This is the translucent blue left hand of a toy robot. Take the shoulder axis as z = 0 with the arm hanging, x from the robot's middle toward its left, and y backward from the arm's seam.

The forearm is a hollow shell in front and back halves. Its cuff ends at z = -51, centred on x = 55, and is 19.6 mm wide by 18 deep. The cuff has a slot 9.2 mm wide by 3.8 thick, centred on y = 0. Inside, at x = 55, z = -41, the front half's screw boss crosses the slot along y; it is up to 4.9 mm across. The halves close on whatever you put there.

The floor is at z = -105.5. At the bottom of the swing the hand passes a leg whose side lies at x = 39.2, so keep 1 mm clear.

It carries nothing, but the toy weighs 0.32 kg and may land on it from 750 mm, with 2.4 J. Only the front is on show. 100,000 a year.

The fall decides the material: 2.4 J on a fingertip calls for polycarbonate, which can be clear blue and still bend before it breaks.

A tongue, 9 by 3.6 mm, runs up through the cuff's slot to z = -36.5. The arm's boss passes through its 5.05 mm hole, so the hand can't pull out or turn once the halves are screwed together, and it needs no screw of its own.

Three fingers and a thumb, 7.2 to 7.6 mm thick at their fullest, grow from a rounded palm. The longest ends at z = -77.7. The thumb's inner side is at x = 41.2, which leaves 2.0 mm to the leg.

Solid, these shapes would sink and cool slowly. I core the palm and fingers from behind, with grooves 2.2 mm wide that leave 2.2 to 2.4 mm at the front midway along a finger, and about 1.5 mm at the groove's end by the tip. The front keeps its knuckle crease and a raised plate on the back of the hand. The mould parts through the fingers and opens along y. Its gate sits on the tongue, where the arm hides it.

The part in CadQuery (millimetres):

```python
"""Left hand."""

import math
import cadquery as cq

FAR = 60  # well past the front of the hand
BOSS_D = 4.8
ARM_X, WRIST_Z = 55, -51
TONGUE_WIDE, TONGUE_T, TONGUE_HOLE = 9, 3.6, BOSS_D + 0.25  # of the hand
HAND_SCREW = (ARM_X, -41, TONGUE_T / 2 + 0.1)
PALM = [(WRIST_Z - 0.2, ARM_X, 8.4, 6.4), (-56, 55.5, 10.2, 6.6), (-61, 56.2, 10.9, 5.8), (-65.5, 57.2, 9.2, 4.3), (-69.5, 57.8, 5.6, 1.8)]  # z, x, half width, half depth
FINGERS = [((63.6, -62), (63.8, -72)), ((58.2, -61), (58, -74.4)), ((53, -63), (52.4, -73.6)), ((49.4, -58.5), (44.4, -68.4))]  # knuckle and tip; the last is the thumb
FINGER_D = 6.6
HAND_PLATE = [(50.4, -60.6), (61.4, -60.6), (60.4, -52.4), (50.8, -52.4)]
KNUCKLE_CREASE, CREASE_WIDE, CREASE_SINK = [(63.6, -60.6), (61.6, -61), (56, -61.2), (51.6, -61), (50.6, -60.8)], 0.9, 0.4


def prism(points, y0, y1):
    """An outline drawn along y from y0 to y1."""
    return cq.Workplane("XZ", origin=(0, y0, 0)).polyline(points).close().extrude(y0 - y1)


def raised(form, points, rise, corner, radius):
    """Relief on the front of a form: the outline stands proud by the rise, with its edge rounded."""
    pad = (
        prism(points, -0.5, -FAR)
        .edges("|Y")
        .fillet(corner)
        .intersect(form.translate((0, -rise, 0)), clean=False)
    )
    return (
        pad.faces()
        .filter(lambda face: abs(face.normalAt().y) < 0.001)
        .edges()
        .filter(lambda edge: edge.BoundingBox().ymax < -4)
        .fillet(radius)
    )


def sunk(form, points, depth):
    """What a recess takes from the front of a form."""
    return prism(points, -1, -FAR).cut(form.translate((0, depth, 0)))


def ovals(sections):
    """A smooth solid through ellipses: plane, half width along its x, half height."""
    wires = []
    for place, a, b in sections:
        points = [
            place.toWorldCoords((a * math.sin(t * math.pi / 6), -b * math.cos(t * math.pi / 6), 0))
            for t in range(12)
        ]
        edge = cq.Edge.makeSpline(points, periodic=True, parameters=list(range(13)))
        wires.append(cq.Wire.assembleEdges([edge]))
    return cq.Workplane(obj=cq.Solid.makeLoft(wires))


def finger(knuckle, tip):
    a, b, radius = cq.Vector(knuckle[0], 0, knuckle[1]), cq.Vector(tip[0], 0, tip[1]), FINGER_D / 2
    long = (b - a).Length
    digit = (
        cq.Workplane("XZ")
        .moveTo(0, -2)
        .lineTo(radius - 1.6, -2)
        .spline(
            [(radius - 0.1, 2), (radius, long - 0.6), (radius * 0.72, long + radius * 0.68), (0, long + radius)],
            includeCurrent=True,
        )
        .close()
        .revolve(360, (0, 0, 0), (0, 1, 0))
    )
    place = cq.Plane(origin=a, xDir=(0, 1, 0), normal=b - a)
    return cq.Workplane(obj=digit.val().moved(place.location))


def hand_hollows():
    """The palm and the fingers are cored out from behind."""
    palm = ovals([
        (cq.Plane(origin=(56.2, y, -58.4), xDir=(1, 0, 0), normal=(0, -1, 0)), a, b)
        for y, a, b in ((8, 8.6, 5.6), (0, 8, 5.2), (-2.6, 6.6, 4.6), (-4.2, 3.6, 2.8))
    ])
    grooves = []
    for (x0, z0), (x1, z1) in FINGERS:
        place = cq.Plane(
            origin=((x0 + x1) / 2, -1.4, (z0 + z1) / 2),
            xDir=(x1 - x0, 0, z1 - z0),
            normal=(0, 1, 0),
        )
        length = math.hypot(x1 - x0, z1 - z0)
        grooves.append(cq.Workplane(place).slot2D(length + 2.2, 2.2).extrude(8 + 1.4, taper=-3))
    return [palm, *grooves]


def make_left_hand():
    palm = ovals([(cq.Plane(origin=(x, 0, z), xDir=(1, 0, 0), normal=(0, 0, 1)), a, b) for z, x, a, b in PALM])
    x, z, _ = HAND_SCREW
    crease = KNUCKLE_CREASE + [(x, z - CREASE_WIDE) for x, z in KNUCKLE_CREASE[::-1]]
    hand = palm.cut(sunk(palm, crease, CREASE_SINK))

    # draft of the wrist
    wrist = (
        cq.Workplane("YZ")
        .polyline([(0, WRIST_Z - 0.3), (10, WRIST_Z - 0.5), (0, WRIST_Z + 5), (-10, WRIST_Z - 0.5)])
        .close()
        .extrude(2 * ARM_X, both=True)
    )
    hand = hand.cut(wrist)

    for knuckle, tip in FINGERS:
        hand = hand.union(finger(knuckle, tip))
    hand = hand.union(raised(palm, HAND_PLATE, 1, 1.2, 0.6))
    for hollow in hand_hollows():
        hand = hand.cut(hollow)

    tongue = (
        cq.Workplane("XY", origin=(x, 0, WRIST_Z - 1))
        .box(TONGUE_WIDE, TONGUE_T, z + TONGUE_WIDE / 2 - (WRIST_Z - 1), centered=(True, True, False))
        .edges("|Y")
        .fillet(0.6)
    )
    screw_hole = cq.Workplane("XZ", origin=(x, 0, z)).circle(TONGUE_HOLE / 2).extrude(2, both=True)
    return hand.union(tongue).cut(screw_hole)


result = make_left_hand()
```
